Two small cabinet doors each turn on an upper and a lower pivot. Please design the piece that holds one pivot to the frame.

Take the pivot axis as datum. The frame post's side face is 29.5 mm to one side. The post's front face, with a skin on it, is 10.5 mm ahead of the axis, and the post is 50 mm deep. The post is mild steel. The pivot is a standard shoulder screw with an M5 thread 8 mm long, entering from the door's side. The same piece must serve left and right, top and bottom.

A door weighs 3.2 kg. Somebody may lean on it when open, which puts 130 N down the axis and 120 N across it. Indoor use. We need 240 a year.

The lug is a short cantilever from the post, so it is a plain bar of S235, which welds to the post and is coated with it. It is laser-cut from 8 mm plate, then drilled and tapped M5 right through. Eight millimetres gives the screw's whole thread a hold.

It is 18 mm wide, 9 mm each side of the axis, which leaves 1.5 mm behind the front skin. It runs 29.5 mm to the post and 10 mm past the axis, 39.5 mm in all.

At the weld, 130 N × 29.5 mm on a section of 18 × 8 mm gives 3,835 / 192 = 20 MPa. The 120 N across adds 3,540 / 432 = 8 MPa. Both are small for S235.

The outline is symmetrical and the thread goes through, so one piece turned over or round fits all four corners.

CAD program (build123d, mm):

```python
"""Pivot lug."""

from functools import cache
from types import SimpleNamespace as Sizes
from build123d import *

RIGHT = (1, 0, 0)
REAR = (0, 1, 0)
UP = (0, 0, 1)
CUT = Mode.SUBTRACT
SHOULDER = Sizes(d=6, long=10, m=5, thread=8)  # ISO 7379
WIDTH = 1110
SKIN = 1.5
SIDE = WIDTH / 2
IN_X = SIDE - SKIN
BASE_TUBE = Sizes(w=50, wall=2.5, r=4)
BASE_X = IN_X - BASE_TUBE.w / 2
BASE_LONG = 2 * BASE_X - BASE_TUBE.w
LOWER_DOOR = Sizes(opening=980, z=411, high=442, gap=2, deep=22, pivot=(14, 12), swing=106)
PIVOT_X = LOWER_DOOR.opening / 2 - LOWER_DOOR.gap - LOWER_DOOR.pivot[0]
PIVOT_LUG = 8


def at(point=(0, 0, 0), z=UP, x=None):
    """A place with its z, and its x, pointing those ways."""
    return Location(Plane(point, x_dir=x or (REAR if abs(z[0]) > 0.9 else RIGHT), z_dir=z))


def on(way, level, points=((0, 0),)):
    """Places on a face that looks that way; the points are its other two coordinates."""
    k = [abs(v) for v in way].index(1)
    return [at((*p[:k], level, *p[k:]), way) for p in points]


def span(size):
    return sorted(size) if isinstance(size, (tuple, list)) else (-size / 2, size / 2)


def block(x, y, z, mode=Mode.ADD):
    """A box from spans, or from sizes about the origin."""
    spans = [span(s) for s in (x, y, z)]
    with Locations(tuple(s[0] for s in spans)):
        Box(*(s[1] - s[0] for s in spans), align=Align.MIN, mode=mode)


def rod(d, z, places=(Location(),), mode=Mode.ADD):
    low, high = span(z)
    with Locations(*[p * Pos(0, 0, (low + high) / 2) for p in places]):
        Cylinder(d / 2, high - low, mode=mode)


def drill(places, d, depth):
    rod(d, (-depth, 0), places, CUT)


@cache
def make_pivot_lug():
    with BuildPart() as piece:
        block((-10, BASE_LONG / 2 - PIVOT_X), 18, PIVOT_LUG)
        drill(on(UP, PIVOT_LUG / 2), SHOULDER.m, PIVOT_LUG)
    return piece.part


result = make_pivot_lug()
```
